- Post that holds a small field camera above the roof-height crossbar of a rice transplanter.
- It stands on a flat 10 mm plate on top of a 40 mm high bar. Both have a 9 mm hole on the post's axis, and an M8 x 65 screw comes up from below. Datum: the plate's top face.
- A clamp block, 24 mm high with an 18.1 mm bore and a side screw, grips the post with its middle 222 mm up. Users want to raise it by some 30 mm.
- The camera weighs 160 g and hangs 83 mm to one side of the post.
- Worst load: a branch or hand, 50 N sideways at the clamp.
- Rain, engine vibration.
- Needed: 100 a year.

The clamp's bore calls for an 18 mm round post. Solid 6061-T6 bar comes at that size, does not rust, and takes a thread in its end, which a tube would not. It is turned to length, chamfered at both ends and tapped M8, 20 mm deep. The screw reaches 65 - 50 = 15 mm into it.

The length is 272 mm. The clamp's top edge is at 234 mm, so 38 mm are left for raising the camera.

With the clamp raised by 30 mm, a 50 N push at 252 mm gives 12.6 Nm. The bar's section modulus is 573 mm³, so it sees only 22 MPa. The foot matters more: it bears on a ring, 17 mm across inside the chamfer and 9 mm at the plate's hole, with an area of 163 mm² and a section modulus of 444 mm³. To keep the ring's edge from lifting, the screw must clamp with about 12,600 x 163 / 444 = 4,600 N, or 4.6 kN, which an M8 gives easily.

The model, in build123d:

```python
"""Mast."""

import math
from build123d import *

PX, PY, PZ = Vector(1, 0, 0), Vector(0, 1, 0), Vector(0, 0, 1)


def at(x=0, y=0, z=0, axis=PZ, along=None):
    """A place: the piece's z along axis, its x along "along"."""
    return Plane((x, y, z), x_dir=along or (PY if abs(axis.X) > 0.9 else PX), z_dir=axis).location


ADD = Mode.ADD
CUT = Mode.SUBTRACT
CENTRE = [(0, 0)]
PITCH = {3: 0.5, 4: 0.7, 5: 0.8, 6: 1, 8: 1.25, 10: 1.5, 12: 1.75, 16: 2}  # ISO metric coarse
LEAD_IN = 0.5  # chamfer on turned edges
MAST_D = 18
MAST_HIGH = 272


def outline(points):
    """A sketch through corners (x, y) or (x, y, radius)."""
    with BuildSketch() as sketch:
        Polygon(*[p[:2] for p in points], align=None)
        for x, y, r in [p for p in points if len(p) > 2]:
            fillet(sketch.vertices().sort_by_distance((x, y, 0))[0], r)
    return sketch.sketch


def boss(d, z0, z1, points=CENTRE, plane=Plane.XY, draft=0, mode=ADD):
    """Round bosses from z0 to z1, narrowing by the draft."""
    high = abs(z1 - z0)
    with Locations(*[plane.location * at(x, y, z0, PZ * math.copysign(1, z1 - z0)) for x, y in points]):
        if draft:
            Cone(d / 2, d / 2 - high * math.tan(math.radians(draft)), high, align=(Align.CENTER, Align.CENTER, Align.MIN), mode=mode)
        else:
            Cylinder(d / 2, high, align=(Align.CENTER, Align.CENTER, Align.MIN), mode=mode)


def bore(d, z0, z1, points=CENTRE, plane=Plane.XY):
    boss(d, z0, z1, points, plane, mode=CUT)


def tapped(d, z0, z1, points=CENTRE, plane=Plane.XY):
    """Blind threads from z0 to z1, drilled two pitches deeper."""
    bore(d, z0, z1, points, plane)
    bore(round(d - PITCH[d] + 0.001, 1), z0, z1 + math.copysign(2 * PITCH[d], z1 - z0), points, plane)


def turned(z0, steps, bores=(), edge=LEAD_IN, mode=ADD):
    """Revolves steps and bores (diameter, up to z), both from z0, with a lead-in on each outward edge."""
    def side(rows):
        return [(d / 2, z) for (d, top), low in zip(rows, [z0, *[r[1] for r in rows]]) for z in (low, top)]
    corners = side(steps) + (side(bores)[::-1] or [(0, steps[-1][1]), (0, z0)])
    points = []
    for a, p, b in zip(corners[-1:] + corners, corners, corners[1:] + corners[:1]):
        back, on = Vector(a) - Vector(p), Vector(b) - Vector(p)
        broken = edge and p[0] and on.cross(back).Z > 0 and min(back.length, on.length) > 2.5 * edge
        points += [(q.X, q.Y) for q in (Vector(p) + back.normalized() * edge, Vector(p) + on.normalized() * edge)] if broken else [p]
    revolve((Plane.XZ * outline(points)).faces(), Axis.Z, mode=mode)


with BuildPart() as mast:
    turned(0, [(MAST_D, MAST_HIGH)])
    tapped(8, 0, 20)

result = mast.part
```
